The lowest load surface of a delivery robot takes a crate of 600 x 400 mm weighing 40 kg, and is lifted off to reach the electrics below. It lies on a 3 mm plate, 545 mm wide, with openings of 168 x 420 mm centred 162 mm to each side and one of 70 x 360 mm in the middle. From the plate's centre, M5 threads wait at 50 sideways and 250 fore and aft, and at 120 and 232 sideways and 268 fore and aft. Posts at front and rear stand 564 mm apart, face to face. Two bent aluminium rims, 600 mm wide outside with 30 mm corners, are fixed to its front and rear edges, and a rubber mat is glued on top. Build rate: 300 a year.

The plate below backs about two fifths of this surface, in strips between and around its openings, so the sheet has to bridge the openings. A crate spreads 392 N over 0.24 m², or 1,630 Pa. Over a span of 168 mm that gives 5.8 N mm per mm of width, and 9 MPa in a 2 mm sheet.

The outline is 600 x 560 mm. The width carries the whole crate, with 27.5 mm of overhang at each side of the plate. The depth leaves 2 mm to each post, so the deck can be lifted a little and slid out sideways. Its corners follow the rims' 30 mm radius.

It is aluminium 5052, which the rims can be welded to, laser-cut with twelve holes of 5.5 mm. Eight of them lie in two rows 268 mm from the middle, close to the front and rear edges and clear of a centred crate. The edges are broken on a router, since hands lift the deck by them, and it is powder coated with its rims on.

The model, in CadQuery:

```python
"""Deck."""

import cadquery as cq


def both(v):
    return (-v, v)


def grid(xs, ys):
    return [(x, y) for x in xs for y in ys]


CLEAR = {3: 3.4, 4: 4.5, 5: 5.5, 6: 6.6, 8: 9}  # clearance holes
SPINE_X = 50
SHELF_W = 600
SHELF_R = 30
SHELF_D = 560
DECK_T = 2
DECK_SCREW_Y, DECK_INNER_X, DECK_OUTER_X = 268, 120, 232
DECK_INNER, DECK_OUTER = (grid(both(x), both(DECK_SCREW_Y)) for x in (DECK_INNER_X, DECK_OUTER_X))
SHELF_HOLES = grid(both(SPINE_X), both(250))


def tray(screws, t):
    return (
        cq.Workplane("XY")
        .rect(SHELF_W, SHELF_D)
        .extrude(t)
        .edges("|Z")
        .fillet(SHELF_R)
        .workplane(origin=(0, 0, 0))
        .pushPoints(screws)
        .circle(CLEAR[5] / 2)
        .cutThruAll()
    )


def make_deck():
    return tray(SHELF_HOLES + DECK_INNER + DECK_OUTER, DECK_T)


result = make_deck()
```
